- A cover for a humanoid soccer robot: it hoods the foot of the neck and hangs before the open middle of the chest.
- Datum: the neck's turning axis on the chest's top face; y backward, z up, in mm.
- The neck's foot turns 90 degrees each way and sweeps a circle of 33 mm.
- Chest top: 6.35 mm plate, with two 2.9 mm tapping screws from below at x ±10, y -45.
- Four servo screw heads, 2.5 mm high, stand on it at x ±14, y 19 and 34.
- The chest's front face is at y -64. Covers on both sides leave 56 mm each side of the middle, and reach forward to y -120 at z -105, from where their front slopes back to y -66 at z 16.
- The moving head comes down to z 34.
- Knocks in falls. 4 a year; visible.

At four a year a mould is out of the question, and the shape has slanted faces, a neck hole and hollows from two sides. Laser-sintered PA12, painted, gives all of it in one piece that survives knocks.

It reaches from y -101 to 42 and from z -95 to 24, between the covers and under the head. Above z -39 it stands before the covers' sloping front, by up to 11 mm. It is 46 mm wide round the neck and narrows toward the front.

The neck passes through a 34 mm hole, 0.5 mm clear of the sweep on each side. A pocket 6 mm deep clears the servo's screw heads.

The front is hollow from behind, with a skin of about 2.5 mm in front and on top, and sides that grow from 2 mm at the front to 5 mm at the rear. Between this hollow and a second one stands a solid wall, 12 mm thick. The two screws bite there, in 2.3 mm pilot holes, so no screw shows from outside.

CAD program (CadQuery, mm):

```python
"""Breastbone."""

import cadquery as cq

BLEND = 1.5
PILOT = 2.3  # for 2.9 tapping screws in nylon
DEPTH = 64  # half the depth of waist and chest
CHEST_TOP = 1026
BREAST_SCREWS = [(-10, -45), (10, -45)]


def both_x(points):
    """An outline from its +x half."""
    return [*points, *[(-x, y) for x, y in reversed(points)]]


def corner(y, z):
    """Selects the edge along x whose middle is at y, z."""
    return cq.selectors.NearestToPointSelector((0, y, z))


def block(x0, x1, y0, y1, z0, z1):
    return cq.Workplane("XY").box(x1 - x0, y1 - y0, z1 - z0, centered=False).translate((x0, y0, z0))


def make_breastbone():
    """Hangs before the chest's window, and hoods the foot of the neck. The chest's top face is at z = 1026."""
    piece = (
        cq.Workplane("YZ", origin=(-24, 0, 0))
        .polyline([(-101, 935), (-80, 1037), (2, 1039), (30, 1050), (42, 1050), (42, CHEST_TOP), (-DEPTH, CHEST_TOP), (-DEPTH, 995), (-87, 931)])
        .close()
        .extrude(48)
        .edges(corner(-101, 935)).fillet(BLEND)
        .edges(corner(-80, 1037)).fillet(7)
        .edges(corner(-87, 931)).fillet(BLEND)
    )
    front = (
        cq.Workplane("XY", origin=(0, 0, 925))
        .polyline(both_x([(13.5, -105), (17, -78), (18, -34), (23, -14), (23, 42)]))
        .close()
        .extrude(130)
    )
    # hollow behind
    hollow = (
        cq.Workplane("YZ", origin=(-12.5, 0, 0))
        .polyline([(-98, 937), (-78, 1034.5), (-51, 1035), (-51, 1020), (-60, 1020), (-60, 990), (-85, 933.5)])
        .close()
        .extrude(25)
        .edges(corner(-78, 1034.5)).fillet(5)
    )
    neck = cq.Workplane("XY", origin=(0, 0, 1051)).circle(34 / 2).extrude(-26)
    screws = cq.Workplane("XY", origin=(0, 0, CHEST_TOP)).pushPoints(BREAST_SCREWS).circle(PILOT / 2).extrude(9)
    return (
        piece.intersect(front)
        .cut(hollow)
        .cut(block(-15, 15, -39, -19.5, CHEST_TOP, 1035))
        .cut(neck)
        .cut(block(-18, 18, 12, 39, CHEST_TOP, CHEST_TOP + 6))  # over the neck servo's screws
        .cut(screws)
    )


result = make_breastbone()
```
